Welding current of 500 A at 50% duty leaves a turning gear through two sprung copper-graphite brushes, and this part is the track they rub on. It lies on the gear's flat web, inside a dish 320 mm across. The brushes are 32 mm in diameter, 134 mm from the axis, and their fixed holders end 13 mm above the web. Twelve screw heads, 13 mm across on a 168 mm circle, stand on the same web. On a 208 mm circle the web has six evenly spaced M6 threads, and a seventh, halfway between two of them, for a screw whose head must stand proud as a sensor's mark. The speed is at most 1 rpm. Brush dust is present. The yearly number is 40.

Current has to cross from steel to the brushes through a face that stays clean and wears slowly, so the ring is phosphor bronze. It is turned from a cast ring, and the brush face is finished last.

The brushes sweep radii from 118 to 150 mm. An outside diameter of 308 mm covers that with 4 mm to spare and stays 6 mm inside the dish. The 184 mm bore passes the gear's screw heads with 1.5 mm of clearance.

Six countersunk M6 screws hold the ring. Their heads end at a radius of 111 mm, 7 mm inside the brushes' track, and lie flush. The seventh hole is plain, so the index screw's head stands up for the sensor.

At 10 mm the ring is thick enough to sink the screw heads and leaves 3 mm under the brush holders.

CAD program (CadQuery, mm):

```python
"""Return ring."""

from math import cos, radians, sin
import cadquery as cq

CLEAR = {4: 4.5, 6: 6.6, 8: 9, 10: 11, 12: 13.5, 16: 17.5}  # ISO 273, medium
SUNK_HEAD = 2.24  # ISO 10642, times the thread
RETURN_D = 308
RETURN_BORE = 184
RETURN_T = 10
RETURN_SCREW_CIRCLE = 208


def polar(r, angle):
    return r * cos(radians(angle)), r * sin(radians(angle))


INDEX_SCREW = polar(RETURN_SCREW_CIRCLE / 2, 30)

ring = (
    cq.Workplane("XY")
    .circle(RETURN_D / 2)
    .circle(RETURN_BORE / 2)
    .extrude(RETURN_T)
    .edges("%CIRCLE")
    .chamfer(0.5)
    .faces(">Z")
    .workplane(origin=(0, 0, 0))
    .polarArray(RETURN_SCREW_CIRCLE / 2, 0, 360, 6)
    .cskHole(CLEAR[6], SUNK_HEAD * 6, 90)
    .faces(">Z")
    .workplane(origin=(0, 0, 0))
    .pushPoints([INDEX_SCREW])
    .hole(CLEAR[6])
)

result = ring
```
